Gripping jaw for a three-jaw chuck. The operator bores it to each job on the lathe, so it is used up and replaced.

Requirements, from the plane of its tooth crests and the spindle axis:
- Seat: serrations 1.5 mm x 60° across the jaw, on a slide 35 mm wide whose outer end is at radius 104 mm when open.
- Key: 13.96 mm wide, standing 3.4 mm above the crest plane.
- Two M12 x 30 cap screws 25 mm apart, at radii 80 and 55 mm; the nut reaches 17.1 mm below the crest plane.
- Tips must close on 15 mm bar. The jaws move 3.7 mm inward from open and must not touch each other.
- Grip: 28.6 kN radially.
- At least 8 mm must be removable from the front before a screw head is met.
- Speed 4,000 rpm with the jaws uncut, where a third of the grip must be left; the chuck's own limit is 5,000 rpm. So mass costs grip.
- 7,200 a year for new chucks.

Because the jaw is bored in place, it stays soft: C45 from bright flat bar, milled, with no heat treatment. Teeth and key slot run straight through, so each is cut in plain passes.

At 95 mm long it reaches from radius 104 to 9 mm when open, and to 5.3 mm when shut, so 15 mm bar is within reach. The nose narrows to 15 mm with bevels that run parallel to the neighbouring jaws' bevels, and 1.7 mm stays between them when shut.

The width of 35 mm matches the slide. Height is 38 mm with counterbores 22 mm deep, so the 12 mm screw heads lie 10 mm below the front. Under each head 16 mm remains to the crest plane, which puts 14 mm of screw below it, 3 mm short of the nut's underside. The key slot is 5 mm deep and clears the key by 1.6 mm, so the teeth carry the load.

Mass times radius is 0.108 kg·m for the jaw with its slide, nut and screws. At 4,000 rpm that pulls outward with 18.9 kN and leaves 9.7 kN of the 28.6 kN grip, just over the third (9.5 kN), so the jaw has no room to grow heavier. At 5,000 rpm the pull would be 29.6 kN, and uncut jaws would hold nothing.

The part in CadQuery (millimetres):

```python
"""Top jaw. Origin: the outer end, on the crests of the teeth."""

from math import radians, tan
import cadquery as cq

EDGE = 0.5
JAW_EDGE = 1
TOOTH_PITCH = 1.5
TOOTH_ANGLE = 60
TOOTH_CREST = 0.4
TOOTH_ROOT = TOOTH_PITCH / 4 / tan(radians(TOOTH_ANGLE / 2))  # sharp, from a pointed cutter
KEY_W = 14
JAW_SCREW_GAP = 25
TOP_L, TOP_W, TOP_H, TOP_SLOT_DEPTH, NOSE_W, NOSE_ANGLE = 95, 35, 38, 5, 15, 30
TOP_FIRST_HOLE, TOP_HOLE, TOP_CBORE, TOP_CBORE_DEPTH = 24, 13, 19, 22
TOP_HOLES = (-TOP_FIRST_HOLE, -TOP_FIRST_HOLE - JAW_SCREW_GAP)


def both_sides(*half):
    """An outline that is symmetric about X."""
    return [*half, *[(x, -y) for x, y in reversed(half)]]


def serration(first, length, level, facing):
    """The tooth spaces of a jaw, from x = first inward; they open toward +Z or -Z."""
    half = (TOOTH_ROOT + TOOTH_CREST) * tan(radians(TOOTH_ANGLE / 2))
    root, crest = level - facing * TOOTH_ROOT, level + facing * TOOTH_CREST
    space = (
        cq.Workplane("XZ")
        .polyline([(0, root), (half, crest), (-half, crest)])
        .close()
        .extrude(TOP_W, both=True)
        .val()
    )
    return (
        cq.Workplane("XY")
        .pushPoints([(first - i * TOOTH_PITCH, 0) for i in range(int(length / TOOTH_PITCH) + 1)])
        .eachpoint(lambda loc: space.moved(loc))
    )


def top_jaw_outline():
    bevel = (TOP_W - NOSE_W) / 2 * tan(radians(NOSE_ANGLE))
    return both_sides((0, TOP_W / 2 - JAW_EDGE), (-JAW_EDGE, TOP_W / 2), (bevel - TOP_L, TOP_W / 2), (-TOP_L, NOSE_W / 2))


jaw = (
    cq.Workplane("XY")
    .polyline(top_jaw_outline())
    .close()
    .extrude(TOP_H)
    .faces(">Z")
    .workplane(origin=(0, 0, 0))
    .pushPoints([(x, 0) for x in TOP_HOLES])
    .cboreHole(TOP_HOLE, TOP_CBORE, TOP_CBORE_DEPTH)
    .faces(">Z")
    .edges()
    .chamfer(EDGE)
)

# key slot, with a bevelled mouth
slot = (
    cq.Workplane("YZ")
    .polyline([
        (KEY_W / 2 + JAW_EDGE, 0),
        (KEY_W / 2, JAW_EDGE),
        (KEY_W / 2, TOP_SLOT_DEPTH),
        (-KEY_W / 2, TOP_SLOT_DEPTH),
        (-KEY_W / 2, JAW_EDGE),
        (-KEY_W / 2 - JAW_EDGE, 0),
    ])
    .close()
    .extrude(-TOP_L)
)

result = jaw.cut(slot).cut(serration(-TOOTH_PITCH / 2, TOP_L, TOOTH_CREST, -1))
```
